Close the left side of a drone's electronics bay, which is 22 mm high between two plates. Measured from the middle of the stack, x left and y forward, hexagon standoffs 4.5 mm across flats stand at (16.5, ±25), two corners along x; they must not turn while their screws are tightened. The boards reach x 21. A USB socket 9 mm wide faces out at y 0, 8.2 mm from the belly-side plate, and motor wires come in along that plate within 17 mm of y 0. The camera cage's outer face is at x 16.3 between y 56 and 75, and the tail fitting begins at y −72.2. The belly-side plate ends at y 31; forward of it the next plate lies 8 mm farther out. A propeller sweeps 65 mm round (96.8, 39.2). The electronics need air, and the cover should lift straight off the standoffs once the outer plate is removed. Dry use, 0 to 40 °C; 1,500 a year.

PC-ABS is tough enough for a thin wall that gets knocked, and at this number a mould suits the curved shape. The wall is 22 mm high and 1.8 mm thick at the belly edge; 0.6° of draft on each face thins it to 1.34 mm at the other edge. Forward of y 31 it leaves 8 mm of height open between its belly edge and the next plate. So the side isn't closed there, as the brief asks: from y 31 to the nose the wall must rise 7.8 mm higher, with its draft thinning it toward the belly. It still passes the cage and lifts off the same way. It swells to x 25.5 beside the boards and draws in to 18.4 at the nose, where its inner face passes the cage with 0.3 mm to spare. The propeller stays about 8 mm away.

Two eyes, 3 mm high, sit at the belly edge. Each has a hexagon socket 4.7 mm across flats, so the cover locates itself and also keeps the standoffs from turning. Nothing hooks under a plate, so it lifts straight off.

The belly edge has a shallow notch, 6 mm deep and at least 35 mm long, for the motor wires. Within it a deeper one, 12.5 mm, lets a USB plug in. Seven slanted gills of 13 × 2.2 mm give air; they pass sideways through the wall, so the mould needs a slide.

The part in FreeCAD (millimetres):

```python
"""Side cover left."""

import math
import FreeCAD as App
import Part
from FreeCAD import Vector

BAY_H = 22  # clear height over the stack floor
PLAY = 0.1
SLIGHT_DRAFT = 0.6
FRONT_POST = (16.5, 25)
REAR_POST = (16.5, -25)
POST_FLATS = 4.5
COVER_LINE = [(18.4, 74), (18.4, 57), (24.2, 32), (25.5, 18), (25.5, -11), (19.6, -35), (18, -72)]  # the outer face
COVER_WALL, COVER_BLEND = 1.8, 20
COVER_EYE_D, COVER_EYE_H, COVER_EYE_NECK = 8.2, 3, 5
COVER_BEAD = (18.8, 69)  # at the nose: outer face, rear edge; inside, the wall is smooth and lifts past the camera cage
COVER_NOTCHES = [(8, 7, -7.5, -10, 12.5), (19.5, 17.5, -17.5, -19.5, 6)]  # USB plug, motor wires: four y and a depth
GILL_YS, GILL_L, GILL_W, GILL_ANGLE = (52, 46, 40, -44, -50, -56, -62), 13, 2.2, 60


def outline(corners, z=0):
    """A wire through the corners, each rounded by its radius."""
    points = [Vector(x, y, z) for x, y, radius in corners]
    bends = []
    for before, point, after, corner in zip(points[-1:] + points, points, points[1:] + points[:1], corners):
        radius = corner[2]
        if not radius:
            bends.append((point, None, point))
            continue
        a, b = (before - point).normalize(), (after - point).normalize()
        half = a.getAngle(b) / 2
        reach = radius / math.tan(half)
        middle = point + (a + b).normalize() * (radius / math.sin(half) - radius)
        bends.append((point + a * reach, middle, point + b * reach))
    edges = []
    for bend, following in zip(bends, bends[1:] + bends[:1]):
        edges.append(Part.LineSegment(bend[2], following[0]).toShape())
        if following[1] is not None:
            edges.append(Part.Arc(*following).toShape())
    return Part.Wire(edges)


def grown(corners, by):
    """The outline moved outward all round."""
    points = [Vector(c[0], c[1], 0) for c in corners]
    way = math.copysign(1, sum(a.cross(b).z for a, b in zip(points, points[1:] + points[:1])))
    moved = []
    for before, point, after, corner in zip(points[-1:] + points, points, points[1:] + points[:1], corners):
        a, b = (point - before).normalize(), (after - point).normalize()
        shift = (a + b).cross(Vector(0, 0, way)) * (by / (1 + a.dot(b)))
        radius = corner[2] and max(corner[2] + math.copysign(1, a.cross(b).z) * way * by, 0)
        moved.append((point.x + shift.x, point.y + shift.y, radius))
    return moved


def drafted(corners, start, end, angle):
    """The outline at the height start, and at end, where the draft has narrowed it: the two sections of a loft."""
    return [outline(corners, start), outline(grown(corners, -abs(end - start) * math.tan(math.radians(angle))), end)]


ACROSS = Vector(1, 0, 0)


def cover_wall():
    """The left cover's plain wall, hanging from its belly edge at z = 0."""
    ends = (0, len(COVER_LINE) - 1)
    outer = [(x, y, 0 if k in ends else COVER_BLEND) for k, (x, y) in enumerate(COVER_LINE)]
    inner = [(x - COVER_WALL, y, r) for x, y, r in outer[::-1]]
    return Part.makeLoft(drafted(outer + inner, 0, -BAY_H, SLIGHT_DRAFT), True, True)


def cover_notches():
    notches = []
    for a, b, c, d, depth in COVER_NOTCHES:
        points = [Vector(0, a, 0), Vector(0, d, 0), Vector(0, c, -depth), Vector(0, b, -depth)]
        notches.append(Part.Face(Part.makePolygon(points + points[:1])))
    return notches


def cover_gills():
    angle = math.radians(GILL_ANGLE)
    along = Vector(0, math.cos(angle), math.sin(angle))
    side = Vector(0, -math.sin(angle), math.cos(angle)) * (GILL_W / 2)
    straight, tip = along * ((GILL_L - GILL_W) / 2), along * (GILL_L / 2)
    gills = []
    for y in GILL_YS:
        middle = Vector(0, y, -BAY_H / 2)
        a, b = middle - straight - side, middle + straight - side
        c, d = middle + straight + side, middle - straight + side
        gills.append(Part.Face(Part.Wire([
            Part.LineSegment(a, b).toShape(),
            Part.Arc(b, middle + tip, c).toShape(),
            Part.LineSegment(c, d).toShape(),
            Part.Arc(d, middle - tip, a).toShape(),
        ])))
    return gills


right = False

(nose_x, nose_y), (bead_x, bead_y) = COVER_LINE[0], COVER_BEAD
cover = cover_wall()
for face in cover_notches() + cover_gills():
    cover = cover.cut(face.extrude(ACROSS * 30))

for (x, y), reach in ((FRONT_POST, 7.3), (REAR_POST, 4.3)):
    eye = Part.makeCylinder(COVER_EYE_D / 2, COVER_EYE_H, Vector(x, y, -COVER_EYE_H))
    neck = Part.makeBox(reach, COVER_EYE_NECK, COVER_EYE_H, Vector(x, y - COVER_EYE_NECK / 2, -COVER_EYE_H))
    corner = (POST_FLATS / 2 + PLAY) / math.cos(math.radians(30))
    points = [
        Vector(x + corner * math.cos(math.radians(60 * k)), y + corner * math.sin(math.radians(60 * k)), -COVER_EYE_H)
        for k in range(6)
    ]
    post = Part.Face(Part.makePolygon(points + points[:1])).extrude(Vector(0, 0, COVER_EYE_H))
    cover = cover.fuse(eye.fuse(neck).cut(post))

bead = [(bead_x, bead_y, 0), (bead_x, nose_y, 0), (nose_x - COVER_WALL / 2, nose_y, 0), (nose_x - COVER_WALL / 2, bead_y, 0)]
cover = cover.fuse(Part.makeLoft(drafted(bead, 0, -BAY_H, SLIGHT_DRAFT), True, True)).removeSplitter()
if right:
    cover = cover.mirror(Vector(0, 0, 0), ACROSS)

result = cover
Part.show(result)
```
